A gesture arm's bearing housing must hang below the shoulder deck of a reception robot, and this part connects the two. Take as datum the deck's underside on the robot's centre line. The deck is 4 mm thick and has four 5.5 mm holes, 132 and 153 mm out and 28 mm ahead and behind. The arm's axis points outward and droops 5°. The housing's mounting face is square to it, centred 166.2 mm out and 40.6 mm down. It has a 64 mm flange, a 36 mm pilot 4 mm long, and four M4 screws on a 26 mm radius, at 5°, 175°, 215° and 325° from the rearward direction, counted upward. An opening in the chest cover leaves 46 mm ahead of the axis and 41.2 mm behind it, where the back cover begins. Someone may pull the arm's tip outward with 63 N, 397 mm below the datum. 48 a year, indoors.

An angle of one bent sheet joins a level deck to a face that leans by 5°. I cut it from 4 mm mild steel and bend it to 85° between foot and leg, so the droop is made in the bend and the housing needs no wedge.

The pull acts 397 mm below the deck: 63 × 397 = 25 N m. The leg is narrowest across the pilot's hole, but there the housing's clamped flange backs it. The weakest section that stands alone is the foot across a pair of threaded holes: (80 − 10) × 4² / 6 = 187 mm³, so 134 MPa, against a yield of 235.

The 80 mm width stays within the chest's opening, with 6 mm to spare at the front and 1.2 mm at the back. The leg ends 33 mm below the arm's axis, just past the housing's flange. A 36.3 mm hole takes the pilot, and four 4.5 mm holes let the screws pass. The foot is tapped M5, five turns in 4 mm, so the bolts go in from above and no nuts are needed underneath. Tumbling blunts the edges before zinc plating.

CAD program (CadQuery, mm):

```python
"""Shoulder bracket. Its origin lies on the deck's underside, in the middle of the robot."""

import math
import cadquery as cq

BACK = (0, 1, 0)
SIDES = (1, -1)  # left, right


def polar(radius, degrees):
    return radius * math.cos(math.radians(degrees)), radius * math.sin(math.radians(degrees))


def grid(across, along, x=0, y=0):
    return [(x + i * across / 2, y + j * along / 2) for i in SIDES for j in SIDES]


CLEAR = {2.5: 2.7, 3: 3.4, 4: 4.5, 5: 5.5, 6: 6.6}
PLATE = 4
SHOULDER_X, SHOULDER_Z, SHOULDER_DROOP = 217, 991, 5
DECK_Z = 1036
HOUSING_FLANGE = 64
HOUSING_PILOT = 36
FLANGE_AT = -51
TIE_R = 26
TIE_ANGLES = (5, 175, 215, 325)
TIES = [polar(TIE_R, a) for a in TIE_ANGLES]
BRACKET_W, BRACKET_BOLTS, BRACKET_FOOT = 80, grid(21, 56, 142.5), 124

cos, sin = polar(1, SHOULDER_DROOP)
face = cq.Plane(
    origin=(SHOULDER_X + FLANGE_AT * cos, 0, SHOULDER_Z - DECK_Z - FLANGE_AT * sin),
    xDir=BACK,
    normal=(cos, 0, -sin),
)
toe = face.toWorldCoords((0, -HOUSING_FLANGE / 2 - 1, 0))
corner = face.toWorldCoords((0, -face.origin.z / cos, 0))
inner_x = corner.x - PLATE * cos / (1 - sin)

# The folded sheet, with an inside radius of one thickness at the bend
bracket = (
    cq.Workplane("XZ")
    .polyline([
        (toe.x, toe.z),
        (corner.x, 0),
        (BRACKET_FOOT, 0),
        (BRACKET_FOOT, -PLATE),
        (inner_x, -PLATE),
        (toe.x - PLATE * cos, toe.z + PLATE * sin),
    ])
    .close()
    .extrude(BRACKET_W / 2, both=True)
    .edges(cq.selectors.NearestToPointSelector((inner_x, 0, -PLATE)))
    .fillet(PLATE)
    .edges(cq.selectors.NearestToPointSelector((corner.x, 0, 0)))
    .fillet(2 * PLATE)
)

# Housing pilot and ties
bracket = bracket.cut(
    cq.Workplane(face)
    .circle((HOUSING_PILOT + 0.3) / 2)
    .extrude(-PLATE)
)
bracket = bracket.cut(
    cq.Workplane(face)
    .pushPoints(TIES)
    .circle(CLEAR[4] / 2)
    .extrude(-PLATE)
)

# Deck bolts
bracket = bracket.cut(
    cq.Workplane("XY")
    .pushPoints(BRACKET_BOLTS)
    .circle(5 / 2)
    .extrude(-PLATE)
)

result = bracket
```
